- This part closes the cable end of a drum motor's stator and joins it to the standing rear shaft.
- Datum: drum axis, z = 0 at the stator's end face, positive towards the shaft.
- Stator: 69.93 mm outside, to be centred.
- Rotor bearing 22 x 6 at z 7 to 13, free to slide; a 1.2 mm wave washer behind it.
- Shaft: 17.02 mm spigot, z 14.5 to 33.5, collar at 33.5; key 5 mm wide at 180°.
- Winding head: a ring 34 to 64 mm across, up to z 17, dented to 4.4 mm from each tie screw's axis at z 0, widening to 5.0 mm at z 17. Its leads lie on it, up to z 22.9, clear of the earth screw.
- Cores leave the shaft sideways at 0°, z 19.5, in a 6 mm bush.
- An M4 earth screw, reached from the stator's side.
- Three M4 tie screws on 66 mm at 60, 180, 300°.
- Shell turning round it: 76 mm bore; end housing at z 35.2.
- Load: 45 Nm bending, hot oil.
- 3,000 a year.

The winding needs a deep cup, and the shaft a stiff hub behind it, so I die cast both as one piece in A380. The stator register, bearing seat and shaft bore are cut in one chucking, which keeps the rotor central in the stator. A solid hub, 28 mm thick beside a 5 mm floor, would be porous where seat and bore are cut. So a stepped core pin, on the cup's side of the die, leaves a hole right through it: 21 mm at the bearing seat and 16 mm at the shaft bore, less 1° of draft. The wall round it is then about 7 mm at its thickest, and only 0.5 to 0.9 mm a side is left to cut.

The cup's floor is at z 24, 1.1 mm beyond the tied leads. A boss reaches back through the winding's bore to hold the bearing. Its seat is 22.01 mm, so the bearing can slide under the wave washer. The keyway lies within that seat's diameter, so a broach can run right through.

Behind the 5 mm floor, three ribs join the hub to the side wall and carry the bending. The lead hole is drilled from outside, through cup wall and boss in one pass. The earth screw has its own boss behind the floor for thread length. Three 8 mm holes let oil reach the winding.

CAD program (build123d, mm):

```python
"""Rear flange."""

from math import copysign, cos, radians, sin, tan
from build123d import *

FACE = 200
EDGE = 0.3
HOUSING_L = 24.5
BEARING_FIT = 0.01
END_PLAY = 0.15
ROTOR_BEARING_D, ROTOR_BEARING_W = 22, 6
LAY_THRUST_W = 0.5
WAVE_W = 1.2
SHAFT_KEY_W, SHAFT_KEY_HUB = 5, 1.2  # width, depth in the hub
FLOATING_BORE = ROTOR_BEARING_D + BEARING_FIT
COLLAR_L = 2
SPIGOT_D = 17
LEAD_HOLE = 6
LEAD_AT = 14
MIDDLE_WHEEL_W = 7
MIDDLE_PINION_W = 9.2
CASE_D = 74
CASE_BORE = 66
WALL = 5
HUB_D = 28
BOSS_D = 8
RIB_W = 4
DRAFT, CORE_DRAFT, BOSS_DRAFT, STOCK, ROOT_R = 1, 2, 3, 0.5, 0.6
SCREW_CIRCLE, SCREW_HOLE, SCREW_ANGLES, OIL_ANGLES = 66, 4.5, (60, 180, 300), (0, 120, 240)  # M4
GEAR_PAD = 20.5
MOTOR_FLANGE_L = 26
ROTOR_BOSS_D = 27
LIP, REAR_BEARING, REAR_FLOOR, OIL_HOLE, OIL_AT = 2.5, 7, 24, 8, 11
EARTH_CIRCLE = 50
EARTH_ANGLE = -30
STATOR_D = 70
STACK = 50


def polar(r, angle):
    return r * cos(radians(angle)), r * sin(radians(angle))


def on_circle(d, angles):
    return [polar(d / 2, angle) for angle in angles]


SCREWS = on_circle(SCREW_CIRCLE, SCREW_ANGLES)
EARTH = polar(EARTH_CIRCLE / 2, EARTH_ANGLE)
HUB_AT = HOUSING_L + COLLAR_L
PAD_AT = HUB_AT + GEAR_PAD
MIDDLE_WHEEL_AT = PAD_AT + END_PLAY + MIDDLE_PINION_W
MOTOR_AT = MIDDLE_WHEEL_AT + MIDDLE_WHEEL_W + END_PLAY + LAY_THRUST_W
STATOR_AT = MOTOR_AT + MOTOR_FLANGE_L
REAR_AT = STATOR_AT + STACK
REAR_L = FACE - HUB_AT - REAR_AT
REAR_SEAT = REAR_BEARING + ROTOR_BEARING_W + WAVE_W


def bore(d, start, end, at=((0, 0),), way=Plane.XY):
    """Flat-bottomed holes along the normal of the plane "way": z, unless another is given."""
    with Locations(way), Locations(*[(x, y, (start + end) / 2) for x, y in at]):
        Cylinder(d / 2, abs(end - start), mode=Mode.SUBTRACT)


def seat(d, mouth, floor, at=((0, 0),)):
    """Bored seats with a lead-in."""
    bore(d, mouth, floor, at)
    add([drafted(d + 2 * EDGE, mouth, copysign(2 * EDGE, floor - mouth), 45, centre) for centre in at], mode=Mode.SUBTRACT)


def drafted(d, z, h, angle, at=(0, 0)):
    """A round boss of diameter d at z, which narrows over h; h is negative downward."""
    return Solid.make_cone(d / 2, d / 2 - abs(h) * tan(radians(angle)), abs(h), Plane((*at, z), z_dir=(0, 0, h)))


def hub_keyway(w, depth, d, turn=0):
    with Locations(Rot(0, 0, turn) * Pos((d / 2 + depth) / 2, 0, 0)):
        Box(d / 2 + depth, w, FACE, mode=Mode.SUBTRACT)


def make_room(rim, floor, bosses, d=CASE_BORE, boss_d=BOSS_D, wall=0):
    """The cored inside of a cup, with bosses along its side; with a wall, its outside."""
    with BuildPart() as room:
        with BuildSketch(Plane.XY.offset(rim)) as outline:
            Circle(d / 2 + wall)
            with Locations(*bosses):
                Circle(boss_d / 2 - wall, mode=Mode.SUBTRACT)
            fillet([v for v in outline.vertices() if abs(v.Y) > 1e-3], 2.5 + wall)
        extrude(amount=floor - rim + wall)
        draft(room.faces().filter_by(Plane.XY, reverse=True), Plane((0, 0, rim), z_dir=(0, 0, floor - rim)), CORE_DRAFT)
        fillet(room.faces().sort_by(Axis.Z)[0 if floor < rim else -1].edges(), 1 + wall)
    return room.part


def make_ribs(z, h, rounds, ribs):
    """Bosses (centre, diameter) and radial ribs (angle, reach, width) that run into each other, on the wall at z."""
    with BuildPart() as cluster:
        with BuildSketch(Plane.XY.offset(z)) as outline:
            for centre, d in rounds:
                with Locations(centre):
                    Circle(d / 2)
            for angle, reach, w in ribs:
                Rectangle(reach, w, rotation=angle, align=(Align.MIN, Align.CENTER))
            fillet(outline.vertices(), 1.2)
        extrude(amount=h)
        draft(cluster.faces().filter_by(Plane.XY, reverse=True), Plane((0, 0, z), z_dir=(0, 0, h)), BOSS_DRAFT)
    return cluster.part


def roots(casting, *heights):
    """The edges where bosses and ribs stand on a wall."""
    walls = [face for face in casting.faces().filter_by(Plane.XY) if round(face.center().Z, 3) in heights]
    return [edge for face in walls for wire in face.inner_wires() for edge in wire.edges()]


def oil_holes(z, angles=OIL_ANGLES):
    for angle in angles:
        bore(OIL_HOLE, CASE_BORE / 2 - 2, CASE_D, [(0, z)], Plane.YZ.rotated((0, 0, angle)))


def make_rear_flange_casting():
    rim, back = -LIP - STOCK, REAR_FLOOR + WALL
    with BuildPart() as casting:
        add(drafted(CASE_D, rim, back - rim, DRAFT))
        add(make_room(rim, REAR_FLOOR, SCREWS), mode=Mode.SUBTRACT)
        add(drafted(ROTOR_BOSS_D + 1, REAR_FLOOR, REAR_BEARING - STOCK - REAR_FLOOR, CORE_DRAFT))
        add(make_ribs(back, REAR_L - 1 - back, [((0, 0), HUB_D + 2)], [(a, CASE_BORE / 2, RIB_W) for a in OIL_ANGLES]))
        add(drafted(BOSS_D + 1, back, REAR_L - 1 - back, BOSS_DRAFT, EARTH))
        add(drafted(HUB_D, REAR_L - 1, 1 + STOCK, BOSS_DRAFT))
        fillet(roots(casting, REAR_FLOOR, back, REAR_L - 1), ROOT_R)
        # cored hole under seat and shaft bore, against pores; its low draft leaves little to cut
        add([drafted(FLOATING_BORE - 2 * STOCK, REAR_BEARING - STOCK, REAR_SEAT - REAR_BEARING, DRAFT),
             drafted(SPIGOT_D - 2 * STOCK, REAR_SEAT - STOCK, REAR_L, DRAFT)], mode=Mode.SUBTRACT)
    return casting.part


with BuildPart() as flange:
    add(make_rear_flange_casting())
    split(bisect_by=Plane.XY.offset(-LIP))
    split(bisect_by=Plane.XY.offset(REAR_L), keep=Keep.BOTTOM)
    seat(STATOR_D, -LIP, 0)
    bore(ROTOR_BOSS_D + 2, 0, REAR_BEARING)
    seat(FLOATING_BORE, REAR_BEARING, REAR_SEAT)
    seat(SPIGOT_D, REAR_L, 0)
    hub_keyway(SHAFT_KEY_W, SHAFT_KEY_HUB, SPIGOT_D, 180)
    bore(SCREW_HOLE, -LIP, REAR_L, SCREWS)
    bore(4, REAR_FLOOR, REAR_L, [EARTH])
    bore(LEAD_HOLE, 0, CASE_D, [(0, REAR_L - LEAD_AT)], Plane.YZ)
    oil_holes(OIL_AT)

result = flange.part
```
